Gears in a small servo turn on fixed steel pins, whose ends need a firm hold in moulded, glass-filled nylon. Datum for one holder: its thrust face.

- Pin: 1.5 mm m6, hardened, pushed in by hand tool from the thrust face.
- Hole in the plastic: diameter 3.5 mm, 1.4 or 1.5 mm deep with the holder seated. Its mouth has a 0.3 mm lead-in, within this depth.
- The thrust face must stand 0.1 to 0.2 mm out of the plastic. A turning gear of steel or aluminium rubs on it, with grease.
- Side load from the pin: up to 100 N at stall.
- The pin may pass right through.
- Three are used in each servo, so 150,000 are needed a year.

Held directly in the plastic, the pin would bear on 1.1 mm in the shallower hole, beyond the lead-in, and press with 100 / (1.5 x 1.1) = 61 MPa. A bush of 3.5 mm does not bear on its whole length: its chamfer and the hole's lead-in take 0.3 mm each, which leaves 0.8 mm in the shallower hole. It still lowers the pressure to 100 / (3.5 x 0.8) = 36 MPa. It also puts a metal face against the gear.

Brass suits both jobs. It turns quickly from rod at 150,000 a year and runs well against greased steel; wear against greased aluminium is to be tested. The bush is 1.6 mm long, so it stands out by the 0.1 or 0.2 mm asked for, depending on the hole.

Its outside is knurled to 3.535 mm and bites into the plastic. A 0.3 mm chamfer at the far end starts it straight. The bore is reamed to 1.5 mm for a push fit, with a 0.3 mm lead-in at the thrust face, where the pin enters. One shape serves all three places.

CAD program (CadQuery, mm):

```python
"""Pin bush. Origin in the middle of the far end; the thrust face is at z = 1.6, facing +z. The knurl is drawn plain."""

import cadquery as cq

LEAD_IN = 0.3
PIN_D = 1.5
BUSH_D = 3.5
BUSH_L = 1.6
BUSH_PRESS = 0.035

result = (
    cq.Workplane("XY")
    .circle((BUSH_D + BUSH_PRESS) / 2)
    .extrude(BUSH_L)
    .faces("<Z")
    .edges()
    .chamfer(LEAD_IN)
    .faces(">Z")
    .workplane()
    .hole(PIN_D)
    .faces(">Z")
    .edges(cq.selectors.RadiusNthSelector(0))
    .chamfer(LEAD_IN)
)
```
